The floor brush is driven by a motor through three gear meshes at its left end. This part carries motor and gears on the tilting brush unit; a lid closes it outboard.

Positions are (x forward, z up) from the floor under the robot's middle, depth outboard from the brush unit's mounting face.

- Mounting bosses for 2.9 mm screws: (-39.5, 32.5) and (5, 20.5).
- Motor inboard, face at depth 0, axis (5.2, 48.9): 10 mm boss; two M2.5 × 4 screws 16 apart, square to the line of axles, threads 3 deep.
- Gears, depth 2.6 to 10.6: (-28, 19) tip radius 9.2, with an 8 mm hub that starts at depth 2; (-14.6, 31) 10; (-4.8, 39.9) 10.9. The last two turn on 2 mm pins starting at depth 0.8.
- Brush shaft bush, 10 mm outside, 6 long, outer end at depth 1.8.
- Lid at depth 11.2, 2.2 mm screws at (13, 55.9), (-28.1, 32.1), (-15, 17.5).

At stall: 21 N from the middle gear's pin, and up to 40 N on the bush if the brush snags close to it. 60,000 yearly.

Gear centres must hold while a warm motor hangs on the same wall. That points to glass-filled nylon, moulded as an open tub with all seats in one piece.

The outline is tangent to an 11.8 mm radius round the brush shaft and 13.8 mm round the motor. With 1.6 mm walls it leaves about 0.7 mm round the largest gear. The floor is 1.8 mm thick.

The pins press into 1.98 mm holes in low bosses. At stall the middle gear's pin bears on 2 × 1.65 mm, so 21 N makes 6.4 MPa. The bush is longer than the floor is thick, so its 9.92 mm seat continues inboard as a 13.6 mm tube.

Under the motor screws the floor is sunk to 1.5 mm, which puts 2.5 mm of each screw into the 3 mm threads. Two ears, 8 mm wide and 2 mm thick, reach the mounting bosses.

The model, in FreeCAD:

```python
"""Drive case. x is forward and y up, from the floor under the robot's middle; z = 0 is the mounting face.
It is built outboard along +z and mirrored at the end, so in the finished part outboard is -z."""

import math
import FreeCAD as App
import Part
from FreeCAD import Vector

DRAFT = 0.6
THIN = 1.6
CLEAR = 3.2
PILOT_S = 1.75
BOSS_S = 4.6
SIDES = (1, -1)  # the two sides of the line of axles
CASE_T = 1.8
CASE_H = 11.2
GEAR_Z = 2.6
GEAR_PIN = 2
PINION = 12
PIN_Z = (0.8, 12.8)
WHEEL_STAGES = [(0.5, 42), (0.6, 44), (0.7, 48)]  # module, teeth of the wheel
MOTOR_385 = dict(can=27.7, length=37.8, boss=10, screws=16, shaft=2.3)  # roller motor
MOTOR_GRIP = 1.5
ROLLER = (-28, 19)
DRIVE_SLOPE = 42
IDLER = 32
ROLLER_GEAR = 28
DRIVE_EARS = [(-39.5, 32.5), (5, 20.5)]


def polar(r, angle, centre=(0, 0)):
    return centre[0] + r * math.cos(math.radians(angle)), centre[1] + r * math.sin(math.radians(angle))


def discs(points, d, z0, z1, draft=0):
    """Round solids from z0 to z1; the draft narrows them toward z1."""
    height = abs(z1 - z0)
    way = Vector(0, 0, 1 if z1 > z0 else -1)
    solids = []
    for x, y in points:
        base = Vector(x, y, z0)
        if draft:
            top = d / 2 - height * math.tan(math.radians(draft))
            solids.append(Part.makeCone(d / 2, top, height, base, way))
        else:
            solids.append(Part.makeCylinder(d / 2, height, base, way))
    return solids


def link(a, ra, b, rb, z=0):
    """Two circles and their common tangents."""
    way = math.degrees(math.atan2(b[1] - a[1], b[0] - a[0]))
    spread = math.degrees(math.acos((ra - rb) / math.dist(a, b)))
    up = Vector(0, 0, 1)

    def tangent(r1, c1, r2, c2, angle):
        return Part.LineSegment(Vector(*polar(r1, angle, c1), z), Vector(*polar(r2, angle, c2), z)).toShape()

    return Part.Wire([
        Part.makeCircle(ra, Vector(*a, z), up, way + spread, way - spread + 360),
        tangent(ra, a, rb, b, way - spread),
        Part.makeCircle(rb, Vector(*b, z), up, way - spread, way + spread),
        tangent(rb, b, ra, a, way + spread),
    ])


def slot(a, b, width):
    return link(a, width / 2, b, width / 2)


def block(wire, height):
    return Part.Face(wire).extrude(Vector(0, 0, height))


def centres(start, slope, distances):
    return [polar(sum(distances[:k]), slope, start) for k in range(len(distances) + 1)]


def beside(at, slope, along, across):
    return polar(across, slope + 90, polar(along, slope, at))


IDLER_MODULE = WHEEL_STAGES[1][0]
DRIVE_DISTANCES = [IDLER_MODULE * (ROLLER_GEAR + IDLER) / 2, IDLER_MODULE * (IDLER + PINION) / 2, WHEEL_STAGES[0][0] * (PINION + WHEEL_STAGES[0][1]) / 2]
_, IDLER_AXLE, DRIVE_AXLE, ROLLER_MOTOR = centres(ROLLER, DRIVE_SLOPE, DRIVE_DISTANCES)
DRIVE_SCREWS = [beside(ROLLER_MOTOR, DRIVE_SLOPE, 10.5, 0), *[beside(ROLLER, DRIVE_SLOPE, 8.7, s * 9.8) for s in SIDES]]


def motor_screws(at, slope, size):
    return [beside(at, slope, 0, s * size["screws"] / 2) for s in SIDES]


def drive_plan(inset=0, z=0):
    return link(ROLLER, 11.8 - inset, ROLLER_MOTOR, 13.8 - inset, z)


def pad(plan, inset, z0, z1):
    """Lofts a plan from z0 to z1; the draft narrows it toward z1."""
    shrink = abs(z1 - z0) * math.tan(math.radians(DRAFT))
    return Part.makeLoft([plan(inset, z0), plan(inset + shrink, z1)], True, True)


def gear_case(plan, motor, size, slope, axles, screws):
    """A gear case's tub: motor seat, pin bosses and screw bosses."""
    case = pad(plan, 0, 0, CASE_H).cut(pad(plan, THIN, CASE_H, CASE_T))
    bosses = discs(axles, 5, CASE_T, GEAR_Z - 0.15)
    bosses += discs(screws, BOSS_S, CASE_T - 0.5, CASE_H, DRAFT)
    case = case.multiFuse(bosses).removeSplitter()

    # cored holes for thread-forming screws; PILOT_S is met 2.9 mm below the mouth
    holes = discs(screws, PILOT_S + 0.06, CASE_H, CASE_T, DRAFT)
    holes += discs(axles, GEAR_PIN - 0.02, PIN_Z[0], GEAR_Z)
    holes += discs([motor], size["boss"] + 0.1, 0, GEAR_Z)
    holes += discs(motor_screws(motor, slope, size), 2.8, 0, GEAR_Z)
    holes += discs(motor_screws(motor, slope, size), 5.3, MOTOR_GRIP, CASE_T)
    for hole in holes:
        case = case.cut(hole)
    return case


def make_drive_case():
    ears = [block(slot(p, q, 8), 2).cut(block(drive_plan(0.8), 2)) for p, q in zip(DRIVE_EARS, (ROLLER, DRIVE_AXLE))]
    case = gear_case(drive_plan, ROLLER_MOTOR, MOTOR_385, DRIVE_SLOPE, [IDLER_AXLE, DRIVE_AXLE], DRIVE_SCREWS)
    seat = discs([ROLLER], 13.6, 0.5, -4.2, DRAFT)  # seat of a 6 x 10 bush
    case = case.multiFuse(ears + seat).removeSplitter()
    for hole in discs([ROLLER], 9.92, -5, CASE_T + 0.3) + discs(DRIVE_EARS, CLEAR, -5, CASE_T + 0.3):
        case = case.cut(hole)
    # chamfer at the mouth of the bush's bore
    case = case.cut(Part.makeCone(5.4, 4.6, 0.8, Vector(*ROLLER, -4.2)))
    return case.removeSplitter().mirror(Vector(0, 0, 0), Vector(0, 0, 1))


result = make_drive_case()
Part.show(result)
```
